The black shield on a robot's chest carries its display and a lamp. Measure in the chest plane: x across, y up, z outward, origin in front of the middle of the picture, 3.3 mm out from where the torso's skin would run.
- It closes a shield-shaped opening in the torso's curved front and follows that skin, within about 100 x 80 mm.
- Four M3 screws come from inside, through lugs with faces at z = -12.5, at x = ±22, y = 21 and -24.
- Display: picture 28 x 35; glass 34 x 44 x 4, centred at y = -2.7; board 34.5 x 57, centred at y = -4, holes 28.5 x 52 apart, for 2 mm thread-forming screws. No screw may load the glass.
- Lens: plug 12.6 diameter with a 15 mm flange, from behind at x = -26, y = 9.5, flange face at z = -8.5. An equal vacant place at x = 26.
- Seen close up by a seated reader. 50 a year.

What people look at is a shallow curve, so I print it face up in black PETG with fine 0.15 mm layers. The supports then mark only the back.

The plate lies about 2 mm proud of the torso's skin and ends in a round rim of 2.6 mm radius, which laps over the opening's edge. Behind the rim a lip, 1.8 mm thick, drops into the opening and locates it.

The window is 29 x 37 mm, in a bevelled frame. A flat display behind a curved plate would cut the wall thin, so a flat land with sloped sides thickens it there. The board rests on four posts that hold the glass 0.5 mm behind the window's lip, so the screws pull on the board only.

Both ports are 13 mm bores in sleeves behind the face, each with a bead in front. The vacant one is the same as the other. Four bosses take heat-set inserts.

The model, in CadQuery:

```python
"""Chest plate."""

import math
import cadquery as cq

WALL = 2.4
RIB = 2
RUN = 0.3
GLUE = 0.1
LEAD_IN = 0.5
BOSS_D = 8.8
INSERT_D = 4
INSERT_HOLE = 6.5
SMALL_PILOT = 1.7
POST_D = 6
SMALL_SHORT = 6
TORSO_Z = 57
TORSO_ROWS = [(TORSO_Z, 50, 49.5, 49.5, 2), (76, 55, 49, 51, 2.2), (104, 56, 42.5, 49, 2.6), (130, 53, 36.5, 42, 2.8), (152, 41, 33, 35, 2.7)]
CROWN_Z, CROWN_R, CROWN_BLEND = 153.5, 130, 19
SHOULDER_X, SHOULDER_Z, SHOULDER_R, SHOULDER_DEEP, SHOULDER_BLEND = 40, 128.5, 22.3, 1.1, 8
FAN_Z, LEVEL_RINGS, FAN_RINGS, FAN_ANGLE, RING_POINTS = 108, 9, 24, 76, 56  # the loft's sections
CHEST_Y, CHEST_Z, CHEST_LEAN, CHEST_FOCUS = -41.5, 122, 12, 70
SHIELD = [(0, 28.3), (13.5, 28.6), (25.5, 30), (36, 32.7), (44, 33.8), (50, 31.8), (53, 27), (52, 21.5), (48, 14.5),
          (44.8, 7.5), (43.3, -2), (41.2, -11.5), (36.7, -21.7), (29.7, -30), (21, -36.3), (11, -40.5), (0, -42)]
SHIELD_T, RIM_R, RIM_LIFT, LAP, LIP_T, LIP_H = 2.2, 2.6, 1.6, 1, 1.8, 1.6
WINDOW_W, WINDOW_H, FRAME_W, FRAME_H, WINDOW_LIP = 29, 37, 3, 1.2, 2.4
LAND_W, LAND_H, LAND_Y, LAND_T, BROW_W = 36, 48, -1.8, 3, 38  # the flat that the frame stands on, and its run up to the rim
PORT_X, PORT_Y, PORT_D, PORT_FACE, PORT_YAW, PORT_BEAD, PORT_SEAT = 26, 9.5, 13, -2.9, 12, 1.7, -8.5
GLASS_W, GLASS_H, GLASS_T, GLASS_Y = 34, 44, 4, -2.7  # 1.8 inch ST7735 module
LCD_W = 34.5
LCD_H = 57
LCD_Y = -4
LCD_HOLES = (28.5, 52)
GLASS_GAP = 0.5
LCD_SEAT = -WINDOW_LIP + GLUE - GLASS_GAP - GLASS_T
CHEST_SCREWS = [(x, y) for y in (-24, 21) for x in (-22, 22)]
CHEST_SEAT = -12.5
PCB_T = 1.6
CHEST = cq.Plane((0, CHEST_Y, CHEST_Z), (1, 0, 0), (0, -math.cos(math.radians(CHEST_LEAN)), math.sin(math.radians(CHEST_LEAN))))


def polar(radius, angle):
    return radius * math.cos(math.radians(angle)), radius * math.sin(math.radians(angle))


def corners(size, x=0, y=0):
    return [(x + i * size[0] / 2, y + j * size[1] / 2) for i in (-1, 1) for j in (-1, 1)]


def level(z):
    return cq.Workplane("XY", origin=(0, 0, z))


def blend(a, b, width):
    """The lesser of two distances, rounded where they are near each other."""
    return min(a, b) - max(width - abs(a - b), 0) ** 3 / (6 * width ** 2)


def torso_row(z):
    """Half width, front, back and fullness at any height, on a curve through the rows."""
    z = min(z, CROWN_Z + 5)
    shares = [math.prod((z - b[0]) / (a[0] - b[0]) for b in TORSO_ROWS if b is not a) for a in TORSO_ROWS]
    return [sum(s * row[i] for s, row in zip(shares, TORSO_ROWS)) for i in range(1, 5)]


def off_torso(x, y, z, grow):
    """How far a point lies outside the torso: a barrel under a domed crown, blended with two ball shoulders."""
    half, front, back, n = torso_row(z)
    barrel = ((abs(x / (half + grow)) ** n + abs(y / ((back if y > 0 else front) + grow)) ** n) ** (1 / n) - 1) * TORSO_ROWS[2][2]
    crown = z - CROWN_Z - grow + (x * x + y * y) / (2 * CROWN_R)
    shoulder = math.hypot(abs(x) - SHOULDER_X, y / SHOULDER_DEEP, z - SHOULDER_Z) - SHOULDER_R - grow
    return blend(-blend(-barrel, -crown, CROWN_BLEND), shoulder, SHOULDER_BLEND)


def on_torso(start, way, grow):
    """Where a ray from inside leaves the torso's skin."""
    near, far = 0, 100
    while far - near > 1e-8:
        mid = (near + far) / 2
        near, far = (mid, far) if off_torso(*(s + mid * w for s, w in zip(start, way)), grow) < 0 else (near, mid)
    return cq.Vector(*(s + near * w for s, w in zip(start, way)))


def ring(points):
    """A smooth closed wire with its points evenly spread over the parameter."""
    return cq.Wire.assembleEdges([cq.Edge.makeSpline(points, periodic=True, parameters=list(range(len(points) + 1)))])


def torso_skin(grow=0):
    """The torso as one solid, grown or shrunk all round: level sections up to the chest, then a fan of them over the shoulders."""
    foot = TORSO_Z - bool(grow)
    rings = [(foot + (FAN_Z - foot) * k / LEVEL_RINGS, 0) for k in range(LEVEL_RINGS)]
    rings += [(FAN_Z, FAN_ANGLE * (k / FAN_RINGS) ** 0.85) for k in range(FAN_RINGS + 1)]
    sections = []
    for z, rise in rings:
        out, up = polar(1, rise)
        sections.append(ring([on_torso((0, 0, z), (*polar(out, 90 + 360 * k / RING_POINTS), up), grow) for k in range(RING_POINTS)]))
    return cq.Solid.makeLoft(sections)


def shield_line(inset=0):
    """Points round the middle of the chest plate's rim, or further in."""
    points = SHIELD + [(-x, y) for x, y in SHIELD[-2:0:-1]]
    line = cq.Edge.makeSpline([cq.Vector(x, y, 0) for x, y in points], periodic=True)
    return [line.positionAt(k / 72) + line.tangentAt(k / 72).cross(cq.Vector(0, 0, 1)) * inset for k in range(72)]


def shield_ring(inset, lift, share=1):
    """The shield's outline, drawn in by inset or shrunk to a share of its size, laid over the chest at a height above the skin."""
    focus = CHEST.toWorldCoords((0, 0, -CHEST_FOCUS))
    marks = [CHEST.toWorldCoords(p * share) for p in shield_line(inset)]
    return ring([CHEST.toLocalCoords(on_torso(((focus + p) * 0.5).toTuple(), (p - focus).normalized().toTuple(), lift)) for p in marks])


def shield_body():
    """Lofts round the shield's section: face, round rim, lap, the lip that locates it in the torso, and back."""
    first, last = math.asin((SHIELD_T - RIM_LIFT) / RIM_R), math.pi - math.asin((GLUE - RIM_LIFT) / RIM_R)
    rim = [(RIM_R * math.cos(a), RIM_LIFT + RIM_R * math.sin(a)) for a in (first + (last - first) * k / 8 for k in range(9))]
    shares = [0.2 + 0.1 * k for k in range(9)]
    lip, lip_in = LAP + RUN, LAP + RUN + LIP_T
    face = [shield_ring(*rim[0], share) for share in shares]
    bead = [face[-1], *[shield_ring(*corner) for corner in rim[1:]]]
    lap = [bead[-1], shield_ring((rim[-1][0] + lip) / 2, GLUE), shield_ring(lip, GLUE)]
    back = [shield_ring(lip_in + LIP_H, GLUE, share) for share in shares[::-1]]
    steps = [lap[-1], shield_ring(lip, LEAD_IN - LIP_H), shield_ring(lip + LEAD_IN, -LIP_H), shield_ring(lip_in, -LIP_H), back[0]]
    bands = [face, bead, lap, *zip(steps, steps[1:]), back, [back[-1], face[0]]]
    # Only the sides of each loft, without any flat ends
    sides = [side for rings in bands for side in cq.Solid.makeLoft(list(rings)).Faces() if side.geomType() != "PLANE"]
    return cq.Solid.makeSolid(cq.Shell.makeShell(sides)).fix()


frame_w, frame_h = WINDOW_W + 2 * FRAME_W, WINDOW_H + 2 * FRAME_W
ports = [(-PORT_X, PORT_Y), (PORT_X, PORT_Y)]
posts = corners(LCD_HOLES, 0, LCD_Y)
plate = cq.Workplane(obj=shield_body())

# A land with sloped sides, which keeps the wall whole over the display's glass; its brow runs up to the rim
land = (
    level(-LAND_T)
    .center(0, LAND_Y)
    .rect(LAND_W + 2 * LAND_T, LAND_H + 2 * LAND_T)
    .workplane(offset=LAND_T)
    .rect(LAND_W, LAND_H)
    .loft(ruled=True)
)
brow = (
    cq.Workplane("YZ")
    .polyline([(WINDOW_H / 2, -WINDOW_LIP - 1), (frame_h / 2 + 4, -WINDOW_LIP - 1), (frame_h / 2 + 4, -1.5), (frame_h / 2, -0.3), (WINDOW_H / 2, -0.3)])
    .close()
    .extrude(BROW_W / 2, both=True)
)
plate = plate.union(land).union(brow)

# The frame: round outside, with a mitred bevel toward the glass
frame = (
    level(0)
    .rect(frame_w, frame_h)
    .extrude(FRAME_H)
    .edges("|Z")
    .fillet(1.5)
    .faces(">Z")
    .edges()
    .fillet(FRAME_H - GLUE)
    .cut(level(0).rect(WINDOW_W, WINDOW_H).extrude(FRAME_H))
    .edges(cq.selectors.BoxSelector(
        (-WINDOW_W / 2 - 0.1, -WINDOW_H / 2 - 0.1, FRAME_H - 0.1),
        (WINDOW_W / 2 + 0.1, WINDOW_H / 2 + 0.1, FRAME_H + 0.1),
    ))
    .chamfer(FRAME_H - GLUE)
)
plate = plate.union(frame)

# Beads round the ports; behind them sleeves for the lenses, posts for the display and bosses for the screws
for x, y in ports:
    bead = cq.Solid.makeTorus(PORT_D / 2 + PORT_BEAD - RUN, PORT_BEAD)
    plate = plate.union(cq.Workplane(obj=bead.moved(cq.Location((x, y, PORT_FACE), (0, math.copysign(PORT_YAW, x), 0)))))
sleeve_d = PORT_D + 2 * RIB
mounts = (
    level(PORT_SEAT)
    .center(0, PORT_Y)
    .slot2D(2 * PORT_X + sleeve_d, sleeve_d)
    .extrude(-PORT_SEAT)
    .union(level(LCD_SEAT).pushPoints(posts).circle(POST_D / 2 - LEAD_IN).extrude(WINDOW_LIP - LCD_SEAT))
    .union(level(CHEST_SEAT).pushPoints(CHEST_SCREWS).circle(BOSS_D / 2).extrude(-CHEST_SEAT))
    .intersect(cq.Workplane(obj=CHEST.toLocalCoords(torso_skin(WALL / 2))))
)
plate = (
    plate.union(mounts)
    .cut(level(PORT_SEAT).pushPoints(ports).circle(PORT_D / 2).extrude(FRAME_H - PORT_SEAT))
    .cut(level(-WINDOW_LIP).rect(WINDOW_W, WINDOW_H).extrude(WINDOW_LIP + FRAME_H))
    .cut(level(-WINDOW_LIP + GLUE).center(0, GLASS_Y).rect(GLASS_W + 2 * RUN, GLASS_H + 2 * RUN).extrude(-10))
    .cut(level(LCD_SEAT).center(0, LCD_Y).rect(LCD_W + 2 * RUN, LCD_H + 2 * RUN).extrude(-10))
    .cut(level(LCD_SEAT).pushPoints(posts).circle(SMALL_PILOT / 2).extrude(SMALL_SHORT - PCB_T + 0.6))
    .cut(level(CHEST_SEAT).pushPoints(CHEST_SCREWS).circle(INSERT_D / 2).extrude(INSERT_HOLE))
)

result = plate
```
